Under each rear motor of a racing quadcopter, a plate closes the frame's corner from below. The datum is the motor's axis, with x and y pointing outward, in mm.

1. Three tabs of 5 x 1.9 enter from above: two from braces, at (-7, 5) along x and (5, -7) along y, and one from the arm, 11.5 inward on the diagonal and along it.
2. Four M3 screws at (±8, 0) and (0, ±8) pull the plate up with about 1.3 kN each. It meets arm and braces first, then spacers that are 0.05 shorter.
3. An M2 screw passes at (-4.8, -10).
4. An M2 screw with a 3.6 head must pass along the motor's axis.
5. The soft bumper above reaches 12.8 outward; the plate must not stick out past it.
6. The craft stands on the screw heads when its battery, which hangs under the body, is off; a tilted landing strikes them too.
7. 1,000 are needed a year.

The screws set the task: 1.3 kN each, pulling a thin plate over supports that differ by 0.05 mm. It has to flex and spring back, so I choose 7075-T6 for its high yield, 1.9 mm thick, routed and drilled.

The middle hole is 3.8 mm, just enough for the 3.6 mm screw head. That leaves 4.5 mm of metal between it and each screw hole.

The three slots are 5.1 x 2.1 mm. Their corner reliefs are cut into the long sides, so the tabs bear on the full width of each end. Toward the body the outline runs out in a tongue along the arm, to 16.5 mm from the axis, which closes the metal behind the arm's slot. On the outside it stops at 11.3 mm, under the bumper's cover, so the bumper meets a gate first.

CAD program (build123d, mm):

```python
"""Rear foot plate."""

from build123d import *

M2_CLEAR = 2.2
M3_CLEAR = 3.2
PLATE = RAIL = 1.9
CORNER_TAB = 5
SLOT_PLAY = 0.1
RELIEF_D = 1.2
REAR_SWEEP = 45
ARM_TAB_AT = 11.5
ARM_SHOULDER = 16.5
BRACE_OUT = 5  # brace's middle plane outside the motor axes
BRACE_TAB_AT = 7
CORNER_IN = 12.5
MOTOR_PCD = 16
CORNER_SCREW = (-4.8, -10)
FOOT_OUT, FOOT_TIP, FOOT_RIM, FOOT_PLAY = 12.8, 10.7, 1.2, 0.3
FOOT_EYE_R = (2.8, 1.9)
DRIVER_HOLE = 2 * FOOT_EYE_R[1]  # as wide as the eye in the bumper above, through which the M2 screw on the motor's axis passes
MOTOR_HOLES = [(MOTOR_PCD / 2, 0), (0, MOTOR_PCD / 2), (-MOTOR_PCD / 2, 0), (0, -MOTOR_PCD / 2)]


def rounded(corners):
    """A polygon through (x, y, corner radius)."""
    with BuildSketch(mode=Mode.PRIVATE) as sketch:
        Polygon(*[c[:2] for c in corners], align=None)
        for x, y, r in corners:
            if r:
                fillet(sketch.vertices().sort_by_distance((x, y, 0))[0], r)
    return sketch.sketch if sketch.sketch.faces()[0].normal_at().Z > 0 else Sketch([-sketch.sketch.faces()[0]])


def tab_slot(length):
    """Slot for a tab. Its four reliefs lie in the long sides, so that the tab bears on the whole of each end."""
    with BuildSketch(mode=Mode.PRIVATE) as slot:
        Rectangle(length + SLOT_PLAY, RAIL + 2 * SLOT_PLAY)
        with GridLocations(length + SLOT_PLAY - RELIEF_D, RAIL + 2 * SLOT_PLAY, 2, 2):
            Circle(RELIEF_D / 2)
    return slot.sketch


def corner_edge(inset):
    """The bumper's outward edge, set in by inset, as (x, y, corner radius)."""
    out, tip = FOOT_OUT - inset, FOOT_TIP - 0.8 * inset
    half = [(out - 2.4, -CORNER_IN, 1), (out, -4, 12 - inset), (out, 3.5, 12 - inset)]
    return half + [(tip, tip, 4 - inset)] + [(y, x, r) for x, y, r in reversed(half)]


sweep = REAR_SWEEP
middle_hole = DRIVER_HOLE
screw_hole = M2_CLEAR

along = Rot(0, 0, 180 + sweep)
tongue = [(*tuple((along * Pos(ARM_SHOULDER, side * 4)).position)[:2], 2.5) for side in (-1, 1)]
with BuildPart() as plate:
    with BuildSketch():
        add(rounded(corner_edge(FOOT_RIM + FOOT_PLAY) + [(-CORNER_IN, 0.5, 4), *tongue, (-3, -CORNER_IN, 4)]))
        slot = tab_slot(CORNER_TAB)
        with Locations(Pos(-BRACE_TAB_AT, BRACE_OUT), Pos(BRACE_OUT, -BRACE_TAB_AT) * Rot(0, 0, 90), along * Pos(ARM_TAB_AT, 0)):
            add(slot, mode=Mode.SUBTRACT)
    extrude(amount=PLATE / 2, both=True)
    Hole(middle_hole / 2)
    with Locations(*MOTOR_HOLES):
        Hole(M3_CLEAR / 2)
    with Locations(CORNER_SCREW):
        Hole(screw_hole / 2)

result = plate.part
```
